- Insulating board in a generator's terminal box: here three winding leads meet the outgoing cables, 577 A at 400 V.
- Datum: x from the outer face of the box's end wall (2 mm thick), y from the centre line.
- Winding leads come along x at y = -100, -20 and 60. Outgoing cables leave along y at x = 64, 122 and 180. Each pair of lugs shares one M12 bolt.
- Each lead passes a current transformer whose foot takes two M5 x 20 screws at x = 274, 27 mm either side of the lead. The foot is 4 mm thick.
- Earthed steel brackets carry the board from below, with M6 threads at x = 30 and 300, y = ±170. They reach inward to y = ±153.
- Side walls: y = ±218. The leads rise from below beyond x = 330.
- Below the board lies the generator's round steel shell, earthed. Its crown runs along the centre line, 39 mm under the board.
- Warm, vibrating, some damp. 200 yearly.

Heat, tracking and bolt pressure all act on this board, which points to glass-polyester laminate, GPO-3. It is sawn from a 310 mm wide strip to 370 mm, then drilled and tapped in a jig; a flat board needs no mould.

The three M12 bolts go where lead and cable lines cross: (64, -100), (122, -20) and (180, 60). Stepped like this, no cable crosses a neighbour's lug. The bolts stand 99 mm apart. Under the board, a 26 mm bolt flange stays 40 mm from the nearest earthed bracket, and the bolt heads, 11.5 mm high, stay at least 27 mm above the earthed shell. Both are far above what 400 V needs.

The board runs from x = 10 to 320, so it clears the end wall and leaves the rising leads free.

It is 20 mm thick. The transformers' M5 screws reach 16 mm into it, so they hold in the laminate itself without nuts and don't come out below. The M12 holes are 12.5 mm and the M6 holes 6.6 mm.

The model, in OpenSCAD:

```openscad
// Terminal board. The brief's datum, the outer face of the end wall, is at x = 490 here (BOX_X0); z is the height above the generator's shaft axis.

$fn = 96;

SIDES = [-1, 1];  // near, far
CLEAR_6 = 6.6;
BOX_X0 = 490;
BOX_HALF = 220;
BOARD_X1 = 810;
BOARD_Z = 380;
BOARD_T = 20;
CT_X = 772;
PHASE_STUDS = [for (k = [0:2]) [554 + 58 * k, 80 * k - 100]];
BOARD_BOLTS = [for (k = SIDES, x = [BOX_X0 + 30, BOARD_X1 - 20]) [x, k * (BOX_HALF - 50)]];
eps = 0.01;

module block(x0, x1, y0, y1, z0, z1) {
    translate([x0, y0, z0])
        cube([x1 - x0, y1 - y0, z1 - z0]);
}

module holes(centres, diameter, start, end) {
    for (p = centres)
        translate([p[0], p[1], start])
            cylinder(d = diameter, h = end - start);
}

module board_holes(start, end) {
    holes(PHASE_STUDS, 12.5, start, end);
    holes(BOARD_BOLTS, CLEAR_6, start, end);
    holes([for (p = PHASE_STUDS, k = SIDES) [CT_X - 8, p[1] + k * 27]], 5, start, end);
}

difference() {
    block(BOX_X0 + 10, BOARD_X1, 35 - BOX_HALF, BOX_HALF - 35, BOARD_Z - BOARD_T, BOARD_Z);
    board_holes(BOARD_Z - BOARD_T - eps, BOARD_Z + eps);
}
```
